Lifts one corner of a 50 g toy quadcopter, turning anticlockwise seen from above. Datum: top face of the motor's tower, on the shaft axis, mm.
- Shaft: plain, Ø1, ending 3.9 above the tower, which stands still.
- Lift: 12.4 g in hover at about 20,000 rpm, and 20 g in short bursts.
- Motor: 0.7 mN m steady, 1.0 mN m peak.
- Room: radius 30. From radius 27 to 30, guard spokes rise from below, from the tower's height to 3.1 above it.
- It must stay on in flight, yet be pulled off and pressed on by hand after a crash.
- It hits walls and floors while turning.
- Dry use, 5 to 35 °C.
- Needed: 200,000 a year.

Blades that strike walls at speed should bend, not shatter, so the material is PA6. Injection moulding gives hub and both blades in one piece.

The diameter is 55 mm, because a larger disc needs less power for the same lift, and this leaves 2.5 mm to the room's edge. The blade angle falls from about 23° at the hub to 8° at the tip, as the blade's speed rises with radius. The chord is widest, 7.7 mm, at radius 16. The blade there is 0.65 mm thick in the middle and about 0.4 mm at its edges.

The bore is 1.1 mm with three flats on a 0.96 mm circle, which grip the 1 mm shaft. I estimate a pull of 20 to 35 N to free it, still to be tested; the lift is only 0.2 N. The bore is blind and 3.4 mm deep, so the shaft's end stops the hub 0.5 mm above the tower.

The model, in FreeCAD:

```python
"""Propeller CCW. The origin is on the shaft axis at the hub's foot, 0.5 above the tower's top face; z points up."""

import FreeCAD as App
import Part
from FreeCAD import Vector
from math import cos, radians, sin, tan

MOTOR_L = 20
SHAFT_OUT = 5
MOTOR_FOOT = 5.8  # the motor's lower end; this, MOTOR_Z and HUB_Z are heights above the ground on which the quadcopter stands
MOTOR_Z = MOTOR_FOOT + MOTOR_L
PROP_D, HUB_D, HUB_H, HUB_Z = 55, 4.3, 5.7, 27.4
SPRUE_D = 1.4  # a flat on the hub's crown, where the sprue is clipped
HUB_BORE, HUB_FLATS = 1.1, 0.96  # three flats in the bore grip the 1 mm shaft, and let go at a pull of 20 to 35 N
HUB_BORE_L = MOTOR_Z + SHAFT_OUT - HUB_Z  # the shaft's end is the stop that keeps the hub off the tower
CHORDS = [(1.2, 3.4), (4, 5), (7, 6.3), (10, 7.1), (16, 7.7), (20, 7.2), (24, 5.5), (26.5, 3.1)]  # radius, chord in plan
TWIST = [(1, 2, 24), (8, 2.1, 19), (15, 2.1, 14), (22, 2.2, 10), (29, 2.2, 7)]  # radius, height over the hub's foot, blade angle
BLADE_T, EDGE_T, CAMBER, BLADE_SPAN = 0.65, 0.35, 0.4, 9


def spline(points):
    curve = Part.BSplineCurve()
    curve.interpolate(points)
    return curve.toShape()


def blade_line(radius, height, angle, lift, crown):
    """Trailing edge, middle and leading edge of a cambered line across the blade."""
    rise = BLADE_SPAN / 2 * tan(radians(angle))
    return [
        Vector(radius, -BLADE_SPAN / 2, height - rise - CAMBER + lift),
        Vector(radius, 0, height + crown),
        Vector(radius, BLADE_SPAN / 2, height + rise - CAMBER + lift),
    ]


sections = []
for radius, height, angle in TWIST:
    back = blade_line(radius, height, angle, EDGE_T / 2, BLADE_T / 2)
    face = blade_line(radius, height, angle, -EDGE_T / 2, -BLADE_T / 2)
    sections.append(Part.Wire([
        spline(back),
        Part.makeLine(back[-1], face[-1]),
        spline(face[::-1]),
        Part.makeLine(face[0], back[0]),
    ]))
blade = Part.makeLoft(sections, True, False, False, 8)

outline = [Vector(r, -chord / 2, -HUB_H) for r, chord in CHORDS]
outline.append(Vector(PROP_D / 2, 0, -HUB_H))
outline += [Vector(r, chord / 2, -HUB_H) for r, chord in reversed(CHORDS)]
plan = Part.Face(Part.Wire([spline(outline), Part.makeLine(outline[-1], outline[0])]))
blade = blade.common(plan.extrude(Vector(0, 0, 2 * HUB_H)))

# the hub's crown is an arc that leaves the shoulder along (-0.02, 1)
shoulder = Vector(HUB_D / 2 - 0.03, 0, HUB_H - HUB_D / 2)
top = Vector(SPRUE_D / 2, 0, HUB_H)
across = top - shoulder
inward = Vector(-1, 0, -0.02).normalize()
crown_r = across.dot(across) / (2 * across.dot(inward))
centre = shoulder + inward * crown_r
middle = centre + ((shoulder + top) * 0.5 - centre).normalize() * crown_r

profile = Part.makePolygon([
    top,
    Vector(0, 0, HUB_H),
    Vector(0, 0, 0.7),
    Vector(HUB_BORE / 2 + 0.15, 0, 0),
    Vector(HUB_D / 2 - 0.05, 0, 0),
    Vector(HUB_D / 2, 0, TWIST[0][1]),
    shoulder,
])
crown = Part.Arc(shoulder, middle, top).toShape()
hub = Part.Face(Part.Wire(profile.Edges + [crown])).revolve(Vector(0, 0, 0), Vector(0, 0, 1), 360)

propeller = hub
for angle in (0, 180):
    propeller = propeller.fuse(blade.rotated(Vector(0, 0, 0), Vector(0, 0, 1), angle))
propeller = propeller.removeSplitter()

corner_r = HUB_FLATS / 2 / cos(radians(60))
corners = [Vector(corner_r * cos(radians(a)), corner_r * sin(radians(a)), 0) for a in (0, 120, 240)]
flats = Part.Face(Part.makePolygon(corners + corners[:1])).extrude(Vector(0, 0, HUB_BORE_L))
bore = Part.makeCylinder(HUB_BORE / 2, HUB_BORE_L).common(flats)

result = propeller.cut(bore).removeSplitter()
Part.show(result)
```
